Cover for the battery hatch of a robot that is hosed down daily. Positions from the box's centre, x forward, heights from the deck.

- The hatch spans x -230 to 192, y ±110. A foam gasket 10 mm wide surrounds it and seals best squeezed from 10 to 6.5 mm.
- A 2.5 mm plate, bonded under the lid, presses on the gasket. A channel of 2.5 mm sheet, 33 mm deep, is bonded under the plate; it hangs in the hatch and carries the heavy bending.
- Two hinges at y ±58: axis at x 242, height 5; leaves 36 wide enter below the lid. Each needs M4 studs at x 209 and 225, 10 mm either side of its middle.
- M5 knobs at (-279, ±68) and (-250, 0).
- A hose pedestal stands on top with M5 screws at x 37 and 87, y ±25.
- Handle feet begin at y ±124.5.
- 200 a year.

Gasket, plate and sheet fix the height: 6.5 + 2.5 + 2 = 11 mm. I bend an 11 mm skirt down on all four sides. It meets the deck just as the foam reaches 6.5 mm, so the knobs cannot crush the gasket, and it throws spray off the seal.

The plate and channel below do the heavy work, which lets the lid be 2 mm sheet. It is 5052-H32, which bends to this short skirt without cracking, cut by laser and powder coated. It measures 527 x 246 mm, covers all three knobs and stays 1.5 mm inside the handle feet.

The hinge leaves enter at skirt height. Two notches, 38 mm wide and 5 mm deep, let them through with 1 mm on each side. Studs pressed flush into 4 mm holes hold the leaves without screw heads on top. Knob holes are 6.6 mm, so an M5 stud still finds its thread if the closed lid sits slightly off. The skirts stop short of each other at the corners, which need no welding.

The model, in CadQuery:

```python
"""Lid. Its top is z = 0."""

import cadquery as cq

SIDES = (-1, 1)  # right, left
CLEAR = {3: 3.4, 4: 4.5, 5: 5.5, 6: 6.6}
WALL = 2.5
GASKET_GAP = 6.5
LID_X = (-291, 236)
LID_W = 246
LID_T = 2
LID_NOTCH = 5
LID_H = GASKET_GAP + WALL + LID_T
KNOBS = [(-279, -68), (-279, 68), (-250, 0)]
HINGE_R = 5
HINGE_KNUCKLE = 36
HINGE_Y = 58
HINGE_X = LID_X[1] + HINGE_R + 1
HINGE_LID_HOLES = [(x, s * 10) for x in (-17, -33) for s in SIDES]
LID_STUDS = [(HINGE_X + x, s * HINGE_Y + y) for s in SIDES for x, y in HINGE_LID_HOLES]
SWIVEL_X = 62
FLANGE_SCREWS = 50
FLANGE_HOLES = [(i * FLANGE_SCREWS / 2, j * FLANGE_SCREWS / 2) for i in SIDES for j in SIDES]


def folded(plane, a, b, h, t):
    """The section of a sheet bent down at a and b, with inside radii of one thickness."""
    return (
        plane.moveTo(a, -h)
        .lineTo(a, -2 * t)
        .tangentArcPoint((a + 2 * t, 0), relative=False)
        .lineTo(b - 2 * t, 0)
        .tangentArcPoint((b, -2 * t), relative=False)
        .lineTo(b, -h)
        .lineTo(b - t, -h)
        .lineTo(b - t, -2 * t)
        .tangentArcPoint((b - 2 * t, -t), relative=False)
        .lineTo(a + 2 * t, -t)
        .tangentArcPoint((a + t, -2 * t), relative=False)
        .lineTo(a + t, -h)
        .close()
    )


rear, front = LID_X
ends = folded(cq.Workplane("XZ"), rear, front, LID_H, LID_T).extrude(LID_W / 2 - 2 * LID_T, both=True)
sides = folded(
    cq.Workplane("YZ").workplane(offset=rear + 2 * LID_T), -LID_W / 2, LID_W / 2, LID_H, LID_T
).extrude(front - rear - 4 * LID_T)

openings = (
    cq.Workplane("XY")
    .pushPoints([(front, s * HINGE_Y) for s in SIDES])  # the hinges pass the skirt here
    .rect(2 * LID_NOTCH, HINGE_KNUCKLE + 2)
    .pushPoints(KNOBS)
    .circle(CLEAR[6] / 2)
    .pushPoints([(SWIVEL_X + x, y) for x, y in FLANGE_HOLES])
    .circle(CLEAR[5] / 2)
    .pushPoints(LID_STUDS)
    .circle(2)  # flush studs
    .extrude(-LID_H)
)

result = ends.union(sides).cut(openings)
```
